Between a gear motor and a wheel that must come off easily, this piece passes 2.5 N·m in both directions and carries 34 N of wheel load, outdoors. Measured from the end of the gearbox's fixed boss, the 6 mm shaft is 15 mm long, with a flat 5.5 mm across over its last 12 mm. The wheel's 12 mm hexagon socket has its mouth at 24 mm and its floor at 31 mm; the floor bears on this piece, drawn up by an M4 screw that reaches 6.2 mm past it, and the robot's four wheels make 4,000 pieces a year.

It is turned from 6061-T6 bar, then the hexagon is milled. The length is 30 mm, which leaves 1 mm between the turning coupler and the fixed boss. That gap sets itself: the bore is 14 mm deep, so the shaft's end stops the coupler.

An M5 set screw holds it on the flat, 7 mm from the inner end. The flat is 3.3 mm wide, and the screw's flat point covers all of it. At 2.5 N·m the flat's edge pushes back with 2,500/1.64 = 1,500 N. The 15 mm body leaves 4.5 mm of wall for the thread, which takes the 1,500 N over half of π x 5 x 4.5 mm², or about 40 MPa in shear.

The hexagon is 11.9 mm across flats, for a free fit, and 8 mm long. The socket is only 7 mm deep, so the wheel seats on the end face and not on the shoulder. The M4 thread is 10 mm deep.

CAD program (FreeCAD, mm):

```python
"""Coupler. z runs outward to the wheel from the coupler's inner end, which lies 1 mm outside the end of the gearbox's boss."""

import math

import FreeCAD as App
import Part
from FreeCAD import Vector

HULL_W = 180
SHEET = 1.5
TRACK = 261
BOSS_H = 6
SHAFT_D, SHAFT_L = 6, 15
MOTOR_Y = HULL_W / 2 - SHEET
M4 = 4
M4_CORE = 3.3
M5 = 5
COUPLER_D, COUPLER_L, BORE_DRILL, REAM_SHORT = 15, 30, 5.9, 0.4
HEX, HEX_PLAY, HEX_L, HEX_TURNED = 12, 0.1, 8, 13.4
COUPLER_THREAD = 10
SET_SCREW_AT = 7
LEAD_IN = 0.5
RIM_W = 54
WELL_DEPTH = 29
WEB_T = 3
SOCKET_Z = RIM_W / 2 - WELL_DEPTH - WEB_T
COUPLER_Y = TRACK / 2 + SOCKET_Z - COUPLER_L
BORE_L = MOTOR_Y + BOSS_H + SHAFT_L - COUPLER_Y  # the shaft's end stops the coupler 1 short of the gearbox's boss

shoulder = COUPLER_L - HEX_L
reamed = BORE_L - REAM_SHORT
profile = [
    (SHAFT_D / 2 + LEAD_IN, 0), (COUPLER_D / 2 - LEAD_IN, 0), (COUPLER_D / 2, LEAD_IN), (COUPLER_D / 2, shoulder),
    (HEX_TURNED / 2, shoulder), (HEX_TURNED / 2, COUPLER_L - 2 * LEAD_IN), (HEX_TURNED / 2 - 2 * LEAD_IN, COUPLER_L),
    (M4 / 2, COUPLER_L), (M4 / 2, COUPLER_L - COUPLER_THREAD), (M4_CORE / 2, COUPLER_L - COUPLER_THREAD),
    (M4_CORE / 2, BORE_L), (BORE_DRILL / 2, BORE_L), (BORE_DRILL / 2, reamed), (SHAFT_D / 2, reamed), (SHAFT_D / 2, LEAD_IN),
]
points = [Vector(r, 0, z) for r, z in profile]
coupler = Part.Face(Part.makePolygon(points + points[:1])).revolve(Vector(0, 0, 0), Vector(0, 0, 1), 360)

hex_r = (HEX - HEX_PLAY) / 2 / math.cos(math.pi / 6)
corners = [
    Vector(hex_r * math.cos(i * math.pi / 3), hex_r * math.sin(i * math.pi / 3), shoulder) for i in range(6)
]
hexagon = Part.Face(Part.makePolygon(corners + corners[:1])).extrude(Vector(0, 0, HEX_L))
around_hex = Part.makeCylinder(COUPLER_D, HEX_L, Vector(0, 0, shoulder)).cut(hexagon)
coupler = coupler.cut(around_hex)

set_screw = Part.makeCylinder(M5 / 2, COUPLER_D, Vector(0, 0, SET_SCREW_AT), Vector(0, 1, 0))  # tapped M5
coupler = coupler.cut(set_screw).removeSplitter()

result = coupler
Part.show(result)
```
